Outer half of a two-piece track wheel for a small tank chassis, 12,000 a year. It carries the outer edge of the track, joins the inner half, and holds a decorative dish.

Datum: the track's outer edge, depths inward. The track's bars ride on a 24.5 mm radius; guide horns begin 4.9 mm deep. The inner half offers a stepped socket, 7.76 mm from 15.5 to 18.3 deep and 7.16 mm from 24.7 to 27.5, in a neck 10.8 mm across.

The dish is 39 mm across, its rim from 0 to 1.2 mm deep. Its back slopes to a flat at 6.4 mm, 18.6 mm across. From there a cup, 11.4 mm across for 2.8 mm and then 11 mm, goes to 14 mm deep. The fixed M4 screw passes through it, smooth from there to 39.1 mm deep. A wheel carries 27 N at about 360 rpm and gets 16 N sideways in skids. It may stand out 1 mm.

Seen in section this is a narrow tyre, a cone that backs the dish, and a long spigot on the axis. ABS is moulded for it, parted where the tread meets its chamfer, and a core pin forms the bore.

The tyre ends 4.6 mm deep, 0.3 mm short of the horns, with a chamfer on that rim to lead them in. The recess leaves 0.6 mm round the dish, where its gate mark can sit, and 0.2 mm behind it, so only the cup locates it. The cup's bore is 0.07 mm tight over the gripping length.

The spigot is 12 mm long with lands of 7.8 and 7.2 mm. The smaller tip enters freely, and the two lands together resist the tilt from a side push at the rim. A 6 mm journal of 4.2 mm bore starts just under the cup. Below it the bore widens to 4.8 mm, which leaves room for grease.

CAD program (CadQuery, mm):

```python
"""Outer wheel. The narrow disc: a tyre, a cone that backs the dish, a socket for the dish's cup, and a long spigot with the outer journal in it."""

import math
import cadquery as cq

DRAFT = 1
WALL = 1.5
LEAD = 0.3
DISH_PRESS = 0.07
GRIP_L, SEAT_STEP = 2.8, 0.3  # a spigot grips on two lands, of which the one at its tip is a step smaller
WHEEL_R = 24.4
TYRE_FACE, TYRE_BACK, TYRE_EDGE_R, TYRE_STEP_R, TYRE_STEP, TYRE_T = 0.5, -4.6, 1, 22, 0.4, 1.6
RIM_LEAD, RIM_LEAD_H = 0.6, 1  # across and deep: the chamfer on each rim that faces the guide horns
DISH_R, DISH_FLAT_R, DISH_RIM, DISH_FLOOR, DISH_T, DISH_LAND = 19.5, 9.3, 0, -5.2, 1.2, 0.6
DISH_SEAM = 0.6  # round the dish's rim; it takes the dish's gate mark
DISH_CUP_R = 5.7
DISH_GAP = 0.2
HEAD_SEAT = -12.8
CUP_END = HEAD_SEAT - DISH_T
SPIGOT_TOP = CUP_END - WALL
AXLE_BORE, AXLE_CORE, JOURNAL_L = 4.2, 4.8, 6  # a journal in each half of the wheel, and between them a room for silicone grease
SPIGOT_R = 3.9
SPIGOT_L = 12


def lean(height):
    """How far a drafted wall moves over that height."""
    return abs(height) * math.tan(math.radians(DRAFT))


def section(*corners):
    """Half section of a round piece from its corners (r, z), or (r, z, fillet radius)."""
    points = [c[:2] for c in corners]
    half = cq.Sketch().polygon(points + points[:1])
    for r, z, radius in (c for c in corners if len(c) == 3):
        half = half.reset().vertices(cq.selectors.NearestToPointSelector((r, z, 0))).fillet(radius)
    return half.reset()


def spigot(r, top, end):
    """Corners of a spigot from its root down to its end: a land, a relief and a smaller land. The lands have half the draft, as have the socket's."""
    tip, relief, fall = r - SEAT_STEP, top - end - 2 * GRIP_L, lean(GRIP_L) / 2
    return [(r, top), (r - fall, top - GRIP_L), (tip + lean(relief), top - GRIP_L - LEAD), (tip, end + GRIP_L), (tip - fall + lean(LEAD) / 2, end + LEAD), (tip - LEAD, end)]


seat, floor, ring = DISH_RIM - DISH_T - DISH_GAP, DISH_FLOOR - DISH_T - DISH_GAP, TYRE_FACE - TYRE_T
recess, cup, end, journal = DISH_R + DISH_SEAM, DISH_CUP_R - DISH_PRESS / 2, SPIGOT_TOP - SPIGOT_L, CUP_END - LEAD - JOURNAL_L
profile = section(
    (recess, TYRE_FACE - TYRE_STEP), (TYRE_STEP_R - TYRE_STEP, TYRE_FACE - TYRE_STEP), (TYRE_STEP_R, TYRE_FACE),
    (WHEEL_R - lean(TYRE_BACK - TYRE_FACE), TYRE_FACE, TYRE_EDGE_R), (WHEEL_R, TYRE_BACK + RIM_LEAD), (WHEEL_R - RIM_LEAD_H, TYRE_BACK),
    (WHEEL_R - WALL, TYRE_BACK), (WHEEL_R - WALL - lean(TYRE_BACK), ring, 0.5), (recess + WALL, ring), (recess + 1, seat - DISH_T),
    (DISH_R - DISH_LAND, seat - DISH_T), (DISH_FLAT_R, floor - DISH_T), (cup + WALL, floor - DISH_T, 0.5),
    (cup + WALL - lean(SPIGOT_TOP - floor), SPIGOT_TOP, 1), *spigot(SPIGOT_R, SPIGOT_TOP, end),
    (AXLE_CORE / 2, end), (AXLE_CORE / 2 - lean(journal - end), journal - LEAD), (AXLE_BORE / 2 + lean(JOURNAL_L) / 2, journal),
    (AXLE_BORE / 2, CUP_END - LEAD), (AXLE_BORE / 2 + LEAD, CUP_END),
    (cup - lean(CUP_END - floor + GRIP_L), CUP_END), (cup, floor - GRIP_L), (cup, floor - LEAD), (cup + LEAD, floor),
    (DISH_FLAT_R, floor), (DISH_R - DISH_LAND, seat), (recess, seat))

result = cq.Workplane("XZ").placeSketch(profile).revolve(360, (0, 0, 0), (0, 1, 0))
```
